- Two copper plates carry a drone's battery current, one above the other. This part keeps them apart and insulated.
- Datum: centre of the lower plate's upper face.
- Plates: 5 mm thick, 96 mm in diameter, with a 44 mm bore. Each has two terminal ears, 20 mm wide, which stand 4 mm to the side of those of the other plate, not over them. The plates' facing sides are 6 mm apart.
- Each plate has four M5 screws on a 36 mm radius. Their tips may stand up to 1 mm into the gap.
- The plates are held at their outer terminals, so the part carries only its own weight and vibration.
- 53.2 V between the plates; damp air is possible.
- Room: up to 60 mm radius. The bore is free.
- 60 a year. It goes in between fitting the first plate and the second.

The part must fill a 6 mm gap, stay centred and leave no short path between the plates. It is a ring in PA12, which insulates, printed from powder because 60 a year pay for no mould.

A collar on each side reaches 3 mm into the plates' bores with 0.3 mm of play all round. It centres the ring without any fastener, and its chamfered rim leads the second plate on.

The flange runs to a radius of 51 mm, 3 mm past the copper. Along the surface, the way from one plate's edge to the other is then 3 + 6 + 3 = 12 mm instead of 6 mm. Between the terminal ears, which run on past the flange, it is √(6² + 4²) = 7 mm.

A groove 14 mm wide and 1.5 mm deep on each face leaves room for the screw tips. Because it runs all the way round, the ring fits at any angle. Between the grooves 3 mm of nylon remains.

The model, in CadQuery:

```python
"""Bus spacer. It fills the gap between the plus and the minus plate."""

import cadquery as cq

ARM_Z = 421  # the arms' axes above the floor
STUB_H = 40
DECK_LOW = ARM_Z - STUB_H / 2
BUS_R, BUS_T, BUS_Z, BUS_LUG_R = 48, 5, (DECK_LOW + 11, DECK_LOW + 22), 36
BUS_BORE = 44


def revolved(section):
    """A turned piece from its half section (r, z)."""
    return cq.Workplane("XZ").polyline(section).close().revolve(360, (0, 0, 0), (0, 1, 0))


def ring(bore, outside, z0, z1):
    return cq.Workplane("XY", origin=(0, 0, z0)).circle(outside / 2).circle(bore / 2).extrude(z1 - z0)


gap, r = BUS_Z[1] - BUS_Z[0] - BUS_T, BUS_BORE / 2 - 0.3
spacer = revolved([(r - 2, -3), (r - 0.6, -3), (r, -2.4), (r, 0), (BUS_R + 3, 0), (BUS_R + 3, gap), (r, gap), (r, gap + 2.4), (r - 0.6, gap + 3), (r - 2, gap + 3)])
for z in ((0, 1.5), (gap - 1.5, gap)):  # room for the screws' tips
    spacer = spacer.cut(ring(2 * BUS_LUG_R - 14, 2 * BUS_LUG_R + 14, *z))

result = spacer
```
